Reversing through brush and stones, a crawler can tear the oil hoses off its track motors. Design the shield that stands behind the hoses on each side.

Datum: the vehicle's centre line, and the middle height of the rear frame beam. The beam is 80 high and 40 deep, and reaches from 215 to 620 sideways. It has through holes for M12 at 445 and 560, at its middle height. The shield goes on the beam's front face. The hoses reach the motors at 113 above the datum, about 130 ahead of that face, between 425 and 580 sideways. The track shoes begin at 655.

Take 1 kN pushing forward at the hoses' height, as from a man's boot. Mud and water must not collect behind the shield, and it must come off for work on the hoses. We make twelve a year.

A flat plate bolted to the beam is enough: 8 mm S355, laser-cut, 190 wide and 295 high. It covers 415 to 605 sideways, past the hoses on both sides and 50 clear of the shoes. It rises to 260 above the beam's middle, well over the level at which the hoses reach the motors.

Two 13.5 holes at 445 and 560 take the M12 bolts, so the plate comes off with two nuts.

Six slots, 150 × 8 at 32 pitch, let water and mud through and keep out any stone thicker than 8. They also set the weakest section. At the lowest slot, 60 above the datum, only 2 × 20 of width remains: 1 kN × 53 = 53 N m on 427 mm³ gives 124 MPa. That is acceptable in S355, while longer slots would cost strength quickly.

Tumbling breaks the edges near the hoses.

The model, in CadQuery:

```python
"""Drive guard. Shields the travel motor's hoses from behind."""

import cadquery as cq

CLEAR = {3: 3.4, 4: 4.5, 6: 6.6, 8: 9, 10: 11, 12: 13.5, 16: 17.5, 20: 22}  # clearance holes for screws
guard_x, guard_w, guard_h, guard_t, guard_holes = 510, 190, 295, 8, (445, 560)

plate = (
    cq.Workplane("XY")
    .center(guard_x, guard_h / 2 - 35)
    .rect(guard_w, guard_h)
    .extrude(guard_t)
    .edges("|Z")
    .fillet(6)
)
slots = (
    cq.Workplane("XY", origin=(guard_x, 140, 0))
    .pushPoints([(0, (i - 2.5) * 32) for i in range(6)])
    .slot2D(guard_w - 40, 8)
    .extrude(guard_t)
)
holes = (
    cq.Workplane("XY")
    .pushPoints([(x, 0) for x in guard_holes])
    .circle(CLEAR[12] / 2)
    .extrude(guard_t)
)

result = plate.cut(slots).cut(holes)
```
